A motor's stator is a ring of twelve separate teeth, each a bonded stack of sheets 48 mm long. You design the sheet for the last 2.5 mm at both ends: five sheets an end, 120 a motor, 3.6 million a year.

Measure from the motor's axis, with the tooth along x. In the rest of the stack the tooth is 6 mm wide, and its slots run from x 23.9 to 32.6 with R0.5 corners. Bore 45, outside 75.1, gap between tooth tips 1.2. The finished ring is shrunk into the motor's aluminium frame, which is bored to 75. At each end an insulator pushes skirts 0.8 thick and 2.4 long into the slots. They must end flush with those slot walls, since film and wire lie over both. The insulator also has a 1.5 mm peg at x 34.8.

Neighbouring teeth locate on each other at radius 35.9 on the 15° lines and are welded outside, below the 75.1 mm surface. A 3.2 × 1.1 mm groove runs down each tooth's back. Flux alternates at up to 375 Hz.

These sheets carry the tooth's flux and make room for the insulator. I stamp them from 0.5 mm M400-50A with a self-bonding coat; thin sheet keeps eddy losses down at 375 Hz.

The slot is cut back by 0.85 mm all round: the 0.8 mm skirt plus 0.05 play. The tooth is therefore 4.3 mm wide here, and the slot runs from 23.05 to 33.45. Its corners grow to R1.35, so the skirt's rounded corner fits. Over the whole stack this costs little iron: (43 × 6 + 5 × 4.3) / (48 × 6) leaves 97% of the tooth.

Bore, outside and back groove keep the stack's lines. One side has a tongue of R0.7, the other a groove with 0.02 mm more radius, so the teeth line up. At each joint the outside is recessed by 0.4 mm, which keeps the weld below the fitting surface. A 1.6 mm hole takes the peg.

The part in OpenSCAD (millimetres):

```openscad
// End lamination.

$fn = 96;

STATOR_D = 75;
TEETH = 12;
LAMINA = 0.5;
END_STEP = 0.85;
SHRINK_GRIP = 0.1;  // 0.055 of it goes when the frame is at 95 C; at 180 C the stator drops in with 0.09 a side
BORE_D = 45;
TOOTH_W = 6;
// the slot's ends, along the tooth
SHOE_X = 23.9;
YOKE_X = 32.6;
SLOT_GAP = 1.2;
TIP_T = 0.8;
SLOT_R = 0.5;
TONGUE_AT = 35.9;
TONGUE_R = 0.7;
TONGUE_PLAY = 0.02;
// each seam is welded in a recess, below the face that fits the frame
WELD_W = 1.6;
WELD_DEEP = 0.4;
// the groove in each tooth's back
BACK_W = 3.2;
BACK_DEEP = 1.1;
BACK_R = 0.3;
PEG_X = 34.8;
PEG_D = 1.5;

ARC_STEPS = 24;

function polar(radius, angle) = radius * [cos(angle), sin(angle)];

function degrees(radians) = radians * 180 / PI;

function arc(centre, radius, from, to) =
    [for (i = [0:ARC_STEPS]) centre + polar(radius, from + (to - from) * i / ARC_STEPS)];

// One tooth along +x with its share of the yoke: a tongue on one side, a groove on the other. step widens the slots all round.
module segment_outline(step = 0) {
    half = 180 / TEETH;
    outer = (STATOR_D + SHRINK_GRIP) / 2;
    bore = BORE_D / 2;
    tip = half - degrees(SLOT_GAP / 2 / bore);
    weld = degrees(WELD_W / 2 / outer);
    shoe = SHOE_X - step;
    flank = TOOTH_W / 2 - step;
    yoke = YOKE_X + step;
    r = SLOT_R + step;

    side = concat(
        [polar(bore + TIP_T, tip), [shoe, TOOTH_W / 2 + 1.2 + step]],
        arc([shoe + r, flank + r], r, 180, 270),
        arc([yoke - r, flank + r], r, 270, 360),
        [[yoke, yoke * tan(half)],
         polar(outer - WELD_DEEP, half),
         polar(outer - WELD_DEEP, half - weld / 2)]
    );

    difference() {
        union() {
            polygon(concat(
                side,
                arc([0, 0], outer, half - weld, weld - half),
                [for (i = [len(side) - 1:-1:0]) [side[i].x, -side[i].y]],
                arc([0, 0], bore, -tip, tip)
            ));
            translate(polar(TONGUE_AT, half))
                circle(TONGUE_R);
        }
        translate(polar(TONGUE_AT, -half))
            circle(TONGUE_R + TONGUE_PLAY);
        translate([outer, 0])
            offset(r = BACK_R)
                square([2 * (BACK_DEEP - BACK_R), BACK_W - 2 * BACK_R], center = true);
    }
}

linear_extrude(LAMINA)
    difference() {
        segment_outline(END_STEP);
        translate([PEG_X, 0])
            circle(PEG_D / 2 + 0.05);
    }
```
